A teaching robot that steers by scrubbing its wheels sideways needs a tyre. Take the wheel's axis and the tyre's inner side (z = 0) as datum.

The rim has a 50 mm barrel between two flanges, whose inner faces lie at z = 1.7 and 25.3. The flange at the inner side is 52.4 mm across, the outer one 54 mm. The tyre is pushed on by hand from the inner side and must stay put without glue. A sponge ring of 50 mm bore, 60.6 mm outside and 19.2 mm wide lies in the middle and supports the tread.

The axle stands 32.5 mm above the floor, and the wheel may be 27 mm wide. Each wheel bears 2.3 N, pushes with up to 3.1 N and slides sideways when the robot turns. Floors are smooth, dry and indoors. Yearly need: 8,000.

Grip on smooth floors and a bead that stretches over a flange both call for rubber. I use natural rubber, pressed and cured between two tread slides, and stripped from its core.

The beads are moulded with a bore of 48 mm. On the 50 mm barrel they stretch by 4 %, which holds them without glue. To get there they pass the 52.4 mm flange, a stretch of 9 %. Each bead is 2.2 mm wide and sits against its flange, while the side of the tyre lies round the flange's edge.

The tread's wall is also 2.2 mm, so its inside meets the 60.6 mm sponge. Grooves and slanted cuts are 0.9 mm deep, which leaves 1.3 mm of rubber beneath. The pattern has two grooves round the tread, with 24 slanted cuts and 24 shoulder notches on each side. The outer edges are rounded to 2.5 mm.

CAD program (CadQuery, mm):

```python
"""Tyre. Its beads are drawn as moulded, although the rim stretches them"""

import cadquery as cq

WHEEL_D = 65
WHEEL_WIDTH = 27
AXLE = WHEEL_D / 2
BARREL_R = 25
FLANGE_R = 27
FLANGE = 1.7
TYRE_STRETCH = 1  # of the beads' radius, on the rim
TYRE_WALL, TREAD_BLOCKS, TREAD_DEPTH, TREAD_GROOVE = 2.2, 24, 0.9, 1.2

middle, bead, casing = WHEEL_WIDTH / 2, BARREL_R - TYRE_STRETCH, AXLE - TYRE_WALL
outside = [(bead, FLANGE), (FLANGE_R + 0.1, FLANGE), (FLANGE_R + 0.4, 0), (AXLE, 0)]
inside = [(casing, TYRE_WALL + 1), (FLANGE_R + 2, TYRE_WALL), (FLANGE_R + 0.5, FLANGE + TYRE_WALL), (bead, FLANGE + TYRE_WALL)]
both_sides = lambda half: half + [(r, WHEEL_WIDTH - z) for r, z in reversed(half)]

section = (
    cq.Sketch()
    .polygon(both_sides(outside) + both_sides(inside[::-1])[::-1] + outside[:1])
    .vertices(">X")
    .fillet(2.5)
    .reset()
    .push([(AXLE, middle - 7.8), (AXLE, middle + 7.8)])
    .rect(2 * TREAD_DEPTH, TREAD_GROOVE, mode="s")
    .reset()
)
part = cq.Workplane("XZ").placeSketch(section).revolve(360, (0, 0, 0), (0, 1, 0))

for side in (-1, 1):
    chevron = (
        cq.Workplane("XY")
        .box(2 * TREAD_DEPTH, TREAD_GROOVE, 7.5)
        .rotate((0, 0, 0), (1, 0, 0), 45 * side)
        .translate((0, side * 2, middle + side * 3.4))
    )
    notch = (  # shoulder notches
        cq.Workplane("XY")
        .box(2 * TREAD_DEPTH + 0.4, TREAD_GROOVE, 5.5)
        .rotate((0, 0, 0), (0, 1, 0), -15 * side)
        .translate((-0.3, 0, middle + side * 11.6))
    )
    for groove in (chevron, notch):
        part = part.cut(
            cq.Workplane("XY")
            .polarArray(AXLE, 0, 360, TREAD_BLOCKS)
            .eachpoint(lambda loc: groove.val().moved(loc))
        )

result = part
```
